An operator steers a lifting cart through this arm, which joins an upright hub to a folding tiller post. The hub is 50.8 mm in diameter; measured back from its axis, two 7.94 mm post lugs stand on the arm's level top from 143 to 190 mm, with a 28 mm gap. Cables enter from the left through an M22x1.5 elbow at 29 mm and leave upwards through a 14 mm bush at 152 mm, and an M8x1 sensor points up at 137.5 mm, 8.5 mm right of centre. Welded caps close both ends of the arm. The grips are about 490 mm above the arm's mid-height and see 200 N. It works outdoors; the yearly need is 150.

The arm must be a cable duct as well as a lever, so a box tube suits it. I saw S355 tube, 69.85 mm wide, 50.8 mm high and 4.76 mm thick, to 227 mm.

Its inner width of 60.3 mm lets the hub pass between the side walls. A 51 mm hole through top and bottom then gives two welds, 46 mm apart between the walls' mid-planes, which resist the post's tipping. A 200 N pull makes about 98 N m, or only 6 MPa in the full tube; room for hub and cables sets the size.

The elbow's tapped M22x1.5 hole goes through the left wall only. The 14 mm cable exit, between the lugs, and the tapped M8x1 sensor hole, just ahead of them, go through the top only; the underside needs just the hub's hole and a drain. The rear end runs 3 mm past the lugs.

With its ends capped, the arm would keep any rain that gets in past the cable at the upper exit. A 6 mm hole through the bottom wall, on the centre line 180 mm behind the hub's axis, lets it out.

CAD program (CadQuery, mm):

```python
"""Tiller arm."""

import cadquery as cq

T5 = 4.76
CORNER = 1.5
BOSS_D = 50.8
ARM_W = 69.85
ARM_H = 50.8
ARM_FRONT = 34
ARM_REAR = -193
ARM_EXIT = -152
ARM_WAY = -29
ARM_DRAIN = -180
TILLER_SWITCH = (8.5, -137.5)


def bar(w, h, r, start, end):
    """A solid bar along y, w wide and h high, with its long edges rounded."""
    return cq.Workplane("XZ", origin=(0, end, 0)).rect(w, h).extrude(end - start).edges("|Y").fillet(r)


def tube(w, h, wall, start, end):
    """A box tube along y, w wide and h high."""
    bore = bar(w - 2 * wall, h - 2 * wall, (CORNER - 1) * wall, start, end)
    return bar(w, h, CORNER * wall, start, end).cut(bore)


top = cq.Workplane("XY", origin=(0, 0, ARM_H / 2))
bottom = cq.Workplane("XY", origin=(0, 0, -ARM_H / 2))
side = cq.Workplane("YZ", origin=(-ARM_W / 2, 0, 0))

arm = (
    tube(ARM_W, ARM_H, T5, ARM_REAR, ARM_FRONT)
    .cut(cq.Workplane("XY").circle((BOSS_D + 0.2) / 2).extrude(ARM_H, both=True))
    .cut(side.pushPoints([(ARM_WAY, 0)]).circle(22 / 2).extrude(2 * T5))
    .cut(top.pushPoints([(0, ARM_EXIT)]).circle(14 / 2).extrude(-2 * T5))
    .cut(top.pushPoints([TILLER_SWITCH]).circle(8 / 2).extrude(-2 * T5))
    .cut(bottom.pushPoints([(0, ARM_DRAIN)]).circle(6 / 2).extrude(2 * T5))  # drain
)

result = arm
```
